Upper flange for the take-up reel of a tape drive. The lower flange and hub are one polycarbonate moulding, and yours closes it for good.

From the reel's axis, in mm: the hub is 36 across with a flat at 14.25 on one side. It is hollow, with a 1.8 wall, and open at the top. The full tape pack is 90.5 across. After the flange is on, a plate 18 across and three screws still have to go into the hub from above.

The tape's leader block is up to 13 long and taller than the gap between the flanges. A film that winds onto a 35.4 round pulls it in, so it must pass through your flange from the rim to the flat.

The reel turns at up to 3,200 rpm, in both directions. Yearly need: 20,000.

Because the block is taller than the gap, the flange needs a slot from rim to hub. On a reel that winds in a taut film, the block's path is an involute of the 35.4 mm round, so both sides of the slot are involutes. They lie 16.7 mm apart, which leaves nearly 2 mm on each side of the block. A second, equal slot opposite keeps the flange in balance at 3,200 rpm.

I mould the flange in polycarbonate, the hub's own material, so that the two can be welded ultrasonically. A collar 1.2 mm deep enters the hub's hollow with 0.05 mm play and centres the flange; the hub's flat sets its angle. A flat face on the flat top of the hub's wall wouldn't weld reliably, as nothing would start the melt. So the inner face has a 60° ridge, 0.5 mm high, along the middle of the hub's 1.8 mm wall, with a break of about 1 mm at each end of the flat. While the flange still stands on the ridge, 0.7 mm of the collar is in the hollow and keeps it centred.

The disc is 94 mm across and 1.6 mm thick. Its inner face is bevelled over the last 1.2 mm, still outside the full pack, to lead the tape in. The slots' corners at the rim have 2.5 mm radii. A 20 mm hole passes the plate and screws.

The model, in CadQuery:

```python
"""Reel flange."""

from math import cos, radians, sin
import cadquery as cq

REEL_D = 94
REEL_T = 1.6
HUB_D = 36
HUB_FLAT = 14.25
LEADER_GROOVE = (2.2, 0.3)
HUB_WALL, SLOT_ROOTS = 1.8, (-28, 26)
WELD_RIDGE = (0.58, 0.5)  # width at the foot and height, which make 60° at the crest


def turned(*profile):
    """A round piece from its (r, z) outline."""
    return cq.Workplane("XZ").polyline(profile).close().revolve(360, (0, 0, 0), (0, 1, 0))


def hub_outline(inset=0):
    """The hub's round, less the flat on which the leader block comes to lie."""
    return (
        cq.Sketch()
        .circle(HUB_D / 2 - inset)
        .push([(HUB_FLAT - inset + HUB_D / 2, 0)])
        .rect(HUB_D, HUB_D, mode="s")
        .reset()
    )


def involute(r, start):
    points = []
    for t in range(20, 161, 20):
        roll, turn = radians(t), radians(t + start)
        points.append(cq.Vector(r * (cos(turn) + roll * sin(turn)), r * (sin(turn) - roll * cos(turn))))
    return cq.Edge.makeSpline(points)


def rounded_mouth(side, material, radius):
    """A slot side up to its rounded corner, the corner's arc, and the arc's end on the rim.
    The material is to the left (1) or right (-1) of the side, going outward."""
    rim = REEL_D / 2 + 0.01

    def centre(u):
        along = side.tangentAt(u, mode="parameter")
        return side.positionAt(u, mode="parameter") + cq.Vector(-along.y, along.x) * (material * radius)

    first, last = side.paramAt(0.0), side.paramAt(1.0)
    low, high = first, last
    for _ in range(60):
        u = (low + high) / 2
        if centre(u).Length < rim - radius:
            low = u
        else:
            high = u

    middle = centre(u)
    start = side.positionAt(u, mode="parameter")
    end = middle.normalized() * rim
    crest = middle + ((start - middle) + (end - middle)).normalized() * radius
    return side.trim(first, u), cq.Edge.makeThreePointArc(start, crest, end), end


def flange_disc(outer, inner):
    """Between two heights; the rim is bevelled toward the tape. As the film winds on, the leader block comes in along an involute slot; a second one balances it."""
    r = HUB_D / 2 - LEADER_GROOVE[1]
    a, b = [involute(r, start) for start in SLOT_ROOTS]
    a_root, b_root = a.startPoint(), b.startPoint()
    a_side, a_corner, a_rim = rounded_mouth(a, -1, 2.5)
    b_side, b_corner, b_rim = rounded_mouth(b, 1, 2.5)
    root = cq.Wire.makePolygon(
        [
            b_root,
            cq.Vector(HUB_FLAT, b_root.y - 1.5),
            cq.Vector(HUB_FLAT, a_root.y + 0.5),
            a_root,
        ]
    )
    mouth = cq.Wire.makePolygon([a_rim, a_rim * 2, b_rim * 2, b_rim])
    outline = cq.Wire.assembleEdges(
        [a_side, a_corner, *mouth.Edges(), b_corner, b_side, *root.Edges()]
    )
    slot = cq.Workplane("XY").add(outline).toPending().extrude(2 * REEL_T, both=True)
    hub = cq.Workplane("XY", origin=(0, 0, outer)).placeSketch(hub_outline()).extrude(inner - outer)
    return (
        turned(
            (0, outer),
            (REEL_D / 2, outer),
            (REEL_D / 2, 0.3 * outer + 0.7 * inner),
            (REEL_D / 2 - 1.2, inner),
            (0, inner),
        )
        .cut(slot)
        .cut(slot.rotate((0, 0, 0), (0, 0, 1), 180))
        .union(hub)
    )


def weld_ridge():
    """Starts the melt along the middle of the hub's wall, with a short break at each end of the flat."""
    width, height = WELD_RIDGE
    flat = HUB_FLAT - HUB_WALL / 2

    def section(middle):
        return [(middle - width / 2, 0), (middle + width / 2, 0), (middle, -height)]

    beyond = cq.Workplane("XY", origin=(flat - 0.4 + HUB_D / 2, 0, 0)).box(HUB_D, HUB_D, 5)
    bow = turned(*section((HUB_D - HUB_WALL) / 2)).cut(beyond)
    straight = cq.Workplane("XZ").polyline(section(flat)).close().extrude(10, both=True)
    return bow.union(straight)


hub_ring = hub_outline(HUB_WALL + 0.05).face(hub_outline(HUB_WALL + 1.2), mode="s")

flange = (
    flange_disc(REEL_T, 0)
    .union(cq.Workplane("XY").placeSketch(hub_ring).extrude(-1.2))
    .union(weld_ridge())
    .cut(cq.Workplane("XY").circle(20 / 2).extrude(5, both=True))
)

result = flange
```
